Guides an incubator's air down its back wall, from a fan to a water pan. Sizes in mm from the back wall, the chamber's middle and its floor.

- Hangs on four headed pins at ±160, heights 135 and 535: shank 5, head 9, 1.3 under the head.
- Fan: 100 across, axis 583 up, blades ending 30 from the wall. It draws air from the chamber and throws it outward.
- UV lamp: 16 across, 110 up, hidden from the shelves. A cover over the pan shades what leaves below.
- Pan: 250 wide, 35 high, slides back to the wall. Air leaves above it, under the 80 high cover.
- Cover hooks, 1 thick and 10 high, drop 4: at ±127.5, resting 50 up; at ±79.5, resting 548 and 618 up.
- Shelves stop against its front, 40 from the wall.
- Floor cove radius 9; roof at 665.
- Removed without tools; autoclaved at 121 °C.
- 3,000 a year.

The back wall can serve as one side of the air passage, so the duct is an open hat section in 1 mm stainless 304, cut and bent. Taken down, it has no closed inside to clean.

It is 296 mm wide and 40 mm deep, which puts its front where the shelves stop and leaves 9 mm in front of the fan's blades. Flanges 24 mm wide lie on the wall. Their keyholes have a 5.4 mm neck and a 10 mm eye 9 mm lower, so the duct lifts 9 mm and comes away. At 647 mm high it has 18 mm under the roof for that.

The fan draws through a 70 mm hole. The sheet round it covers the blades' outer ends, where air is thrown out.

At the foot, a 256 × 38 mm opening clears the pan by 3 mm. Above it a 236 mm wide opening passes the air and stops at 76 mm, below the lamp. The rear corners are cut away over the cove. Slots of 2 × 11 mm take the covers' hooks.

CAD program (build123d, mm):

```python
"""Duct. The back wall's face is y = 37, the chamber's middle x = 0 and its floor z = 165; the shelves lie toward +y."""

from build123d import *

T = 1
D = 560
CH_H = 665
CH_Z = 497.5
CH_Y = 37
FLOOR_Z = CH_Z - CH_H / 2
DISH_D = 20
SLOT_L = 11
SLOT_W = 2
DUCT_X, DUCT_Y, DUCT_Z, DUCT_PIN_X, DUCT_PIN_Z = 148, 77, (FLOOR_Z, 812), 160, (300, 700)
FAN_Z = 748
FAN_D = 100
HOOD_X = 80
PAN_W = 250
PAN_H = 35
PAN_COVER_X = PAN_W / 2 + 3
PAN_COVER_H = 80
PAN_HOOK_Z = 215
SIDES = (-1, 1)


def front(x, z, y=D):
    return Plane((x, y, z), x_dir=(-1, 0, 0), z_dir=(0, 1, 0)).location


DUCT_PINS = [front(s * DUCT_PIN_X, z, CH_Y) for s in SIDES for z in DUCT_PIN_Z]


def strip(axis, start, end, t, *points, r=None):
    """A bent strip from start to end along an axis; points follow one face, and the metal lies to their left."""
    plane, way = {"x": (Plane.YZ, 1), "y": (Plane.XZ, -1), "z": (Plane.XY, 1)}[axis]
    near = [Vector(p) for p in points]
    left = [Vector(0, 0, 1).cross(b - a).normalized() for a, b in zip(near, near[1:])]
    mitres = [left[0], *[(a + b) / (1 + a.dot(b)) for a, b in zip(left, left[1:])], left[-1]]
    far = [p + m * t for p, m in zip(near, mitres)]
    with BuildPart() as part:
        with BuildSketch(plane.offset(way * start)) as edge:
            Polygon(*near, *far[::-1], align=None)
            for k in range(1, len(near) - 1):
                outer, inner = (near[k], far[k]) if left[k - 1].cross(left[k]).Z > 0 else (far[k], near[k])
                for corner, radius in ((outer, (r or t) + t), (inner, r or t)):
                    fillet(edge.vertices().sort_by_distance(corner)[0], radius)
        extrude(amount=end - start, dir=plane.z_dir * way)
    return part.part


def block(x, y, z, mode=Mode.ADD):
    """A box between two values on each axis."""
    with Locations((sum(x) / 2, sum(y) / 2, sum(z) / 2)):
        Box(abs(x[1] - x[0]), abs(y[1] - y[0]), abs(z[1] - z[0]), mode=mode)


def holes(places, d, depth=4):
    with Locations(*places):
        Hole(d / 2, depth)


def keyholes(places, neck, eye, drop):
    """The neck is centred on the place, and the eye lies below it."""
    holes([p * Pos(0, -drop) for p in places], eye, 2)
    holes(places, neck, 2)
    with Locations(*[p * Pos(0, -drop / 2) for p in places]):
        Box(neck, drop, 4, mode=Mode.SUBTRACT)


(low, top), tip = DUCT_Z, DUCT_PIN_X + 12
with BuildPart() as duct:
    add(strip("z", low, top - 2, T, (tip, CH_Y + T), (DUCT_X, CH_Y + T), (DUCT_X, DUCT_Y), (-DUCT_X, DUCT_Y), (-DUCT_X, CH_Y + T), (-tip, CH_Y + T)))
    add(strip("x", 2 - DUCT_X, DUCT_X - 2, T, (DUCT_Y, top - 10), (DUCT_Y, top), (CH_Y + 1, top)))
    for half, height in ((PAN_COVER_X, PAN_H + 3), (PAN_COVER_X - 10, PAN_COVER_H - 4)):  # the pan slides under, the air leaves over it
        block((-half, half), (DUCT_Y - T, DUCT_Y), (low, low + height), Mode.SUBTRACT)
    block((-tip, tip), (CH_Y, CH_Y + DISH_D), (low, low + 15), Mode.SUBTRACT)  # clears the chamber's cove
    holes([front(0, FAN_Z, DUCT_Y)], 0.7 * FAN_D)
    slots = [(s * (PAN_COVER_X - T / 2), PAN_HOOK_Z) for s in SIDES] + [(s * (HOOD_X - T / 2), FAN_Z + v) for s in SIDES for v in (-35, 35)]
    with Locations(*[front(x, z + SLOT_L / 2, DUCT_Y) for x, z in slots]):
        Box(SLOT_W, SLOT_L, 4, mode=Mode.SUBTRACT)
    keyholes([p * Pos(0, -0.2) for p in DUCT_PINS], 5.4, 10, 9)

result = duct.part
```
